In a solder-wire feeder this arm presses the upper roller onto the wire. Left and right feeders should share one piece. Distances are from its 4 mm pivot pin, in mm.

- Two walls, 30.3 apart, hold the pin between them.
- The roller's axle is a shoulder screw with M4 thread, 8 long, 20.6 ahead and level with the pin. It enters from the outer side, and the wire runs 17 outward of that wall's inner face.
- Roller force: up to 20 N.
- A spring, 6 across, pushes up from below, 16 behind the pin. It stands on a screw 18.4 below and works at about 17.4 long.
- A 6 mm cam shaft lies 45 ahead and 3.4 below. Its flat faces up, 2.8 below pin level, as the arm's rest; turned, it lifts the arm there by 2.4.
- A lid lies 6.4 above.
- The front wall is 53.8 ahead, the rear one 26 behind.
- 400 a year.

The roller overhangs the arm, so its 20 N also tries to twist it on the pin. The arm is therefore as wide as the bay allows, 29.9 mm, with 0.2 mm free on each side, and the pin bears over that whole width. It is milled from a 6061-T6 block and anodised.

The body is 8 mm high, centred on the pin. The spring must give 20 × 20.6 / 16 = 26 N; a 3 mm deep seat keeps it in place. An M4 thread in each side takes the axle, so one piece serves both hands.

The nose rests on the cam's flat and is cut up to 2.8 mm below pin level there. Its top is lowered too, to 2.5 mm above the pin. When the cam lifts the arm, the nose's end rises 2.6 mm to 5.1 mm and clears the lid by 1.3 mm. At full height it would reach 6.6 mm and strike it.

CAD program (CadQuery, mm):

```python
"""Rocker. The pin's axis lies at y 84, z 56.4, with x from the middle of the arm's width; ahead is -Y, up is +Z."""

import math
import cadquery as cq

PLATE_6 = 6.35
PITCH = {3: 0.5, 4: 0.7, 5: 0.8, 6: 1, 8: 1.25}
FEEDER_W = 58
WALL_U = -10.8
OUTER_U = (FEEDER_W - PLATE_6) / 2
BAY_W = OUTER_U - WALL_U - PLATE_6
DRIVE_GEAR = (1, 38)
ROLLER_GEAR = (1, 16)
JOURNAL_BORE = 4.1
FEED_MOTOR, MESH_ANGLE = (30, 22.5), 28.5
ROLLER_AT = tuple(c + DRIVE_GEAR[0] * DRIVE_GEAR[1] * f(math.radians(MESH_ANGLE)) for c, f in zip(FEED_MOTOR, (math.cos, math.sin)))
PRESS_AT = (ROLLER_AT[0], ROLLER_AT[1] + ROLLER_GEAR[0] * ROLLER_GEAR[1] - 0.2)  # empty; wire of 0.8 parts the rollers to the gears' pitch circles
PIVOT_AT = (84, PRESS_AT[1])
CAM_AT = (39, 53)
CAM_FLAT = 0.6
NOSE_TOP = PIVOT_AT[1] + 2.5
FEED_SPRING_V = 100


def tap(face, at, m, depth):
    """A blind thread, sunk from x = face toward -X; its core hole goes three pitches deeper and ends in the drill's point."""
    core = round(m - PITCH[m], 1)
    floor = face - depth - 3 * PITCH[m]
    return (
        cq.Workplane("XY", origin=(0, *at))
        .polyline([
            (face, 0),
            (face, m / 2),
            (face - depth, m / 2),
            (face - depth, core / 2),
            (floor, core / 2),
            (floor - 0.3 * core, 0),
        ])
        .close()
        .revolve(360, (0, 0), (1, 0))
    )


low, high, nose = PIVOT_AT[1] - 4, PIVOT_AT[1] + 4, CAM_AT[1] + CAM_FLAT
width = BAY_W - 0.4
front, back = CAM_AT[0] - 4, FEED_SPRING_V + 6

# The arm's side view, with the pin's bore
arm = (
    cq.Workplane("YZ")
    .polyline([
        (front, nose),
        (CAM_AT[0] + 6, nose),
        (CAM_AT[0] + 6, low),
        (back, low),
        (back, high),
        (CAM_AT[0] + 16, high),
        (CAM_AT[0] + 16, NOSE_TOP),
        (front, NOSE_TOP),
    ])
    .close()
    .moveTo(*PIVOT_AT)
    .circle(JOURNAL_BORE / 2)
    .extrude(width / 2, both=True)
)

# Threads for the press roller, one in each side
thread = tap(width / 2, PRESS_AT, 4, 9.5)
arm = arm.cut(thread).cut(thread.mirror("YZ"))

# Seat of the feed spring
seat = cq.Workplane("XY", origin=(0, FEED_SPRING_V, low)).circle(6.8 / 2).extrude(3)

result = arm.cut(seat)
```
